- Separates the mains winding of a small transformer from the low-voltage winding wound over it.
- The mains winding is a cylinder of 7.1 mm radius, 17.6 mm wide, centred between bobbin cheeks 18.8 mm apart.
- Wires of 0.5 mm run down between the winding's ends and the cheeks, and must stay free.
- The next winding's wire has its own triple insulation. That winding and everything above it need 2.6 mm of radius; the cheeks end at 10.8 mm.
- Test voltage between the windings: 3 kV.
- The tape goes on while the bobbin is still on the winding spindle. 200,000 a year.

The wire above already carries reinforced insulation, so this layer is a second barrier across the winding's face, though not round its ends, and a firm bed for winding. Polyester film tape, wrapped on the same spindle, does both without another operation.

I build it up in several turns to 0.2 mm. At 3 kV that is 15 kV/mm, far below what polyester film stands. The wrap ends at 7.3 mm radius, and the 2.6 mm for the later layers brings the stack to 9.9, inside the cheeks.

Its width matches the winding's 17.6 mm, so every turn of the mains winding is covered from above. The end turns stay open at the sides, and round the tape's edge it is only 0.2 mm to the next winding, too little to hold 3 kV. There the triple insulation stands the whole test voltage alone, so plain enamelled wire must never take that wire's place. Wider tape would fold into the 0.6 mm lanes where the 0.5 mm leads run down.

The part in build123d (millimetres):

```python
"""Primary tape. The winding's axis runs along Y, 13 mm above the origin, which lies on the circuit board midway between the cheeks."""

from build123d import *

AXIS_Z = 13
BOBBIN_TUBE = 12
BOBBIN_PITCH = 6
COIL_W = 17.6
BIAS_W = 8
TAPE_T = 0.2
BOBBIN_PINS = [k * BOBBIN_PITCH / 2 for k in (-3, -1, 1, 3)]
WINDINGS = {  # from the tube outward: build, width, lead diameter, pin row, pins
    "primary": (1.1, COIL_W, 0.5, -1, BOBBIN_PINS[2:]),
    "secondary": (1.8, COIL_W, 0.5, 1, BOBBIN_PINS),
    "bias": (0.4, BIAS_W, 0.3, -1, BOBBIN_PINS[:2]),  # outermost, so that it follows the output and not the leakage spike
}
CUT = Mode.SUBTRACT
COIL_PLANE = Plane((0, 0, AXIS_Z), x_dir=(-1, 0, 0), z_dir=(0, 1, 0))


def winding_radii(name):
    """Each winding lies on the tape of the one before."""
    inner = BOBBIN_TUBE / 2
    for other, (build, *_) in WINDINGS.items():
        if other == name:
            return inner, inner + build
        inner += build + TAPE_T


def sleeve(inner, outer, length):
    with BuildPart() as ring:
        with BuildSketch(COIL_PLANE):
            Circle(outer)
            Circle(inner, mode=CUT)
        extrude(amount=length / 2, both=True)
    return ring.part


name = "primary"

outer = winding_radii(name)[1]

result = sleeve(outer, outer + TAPE_T, COIL_W)
```
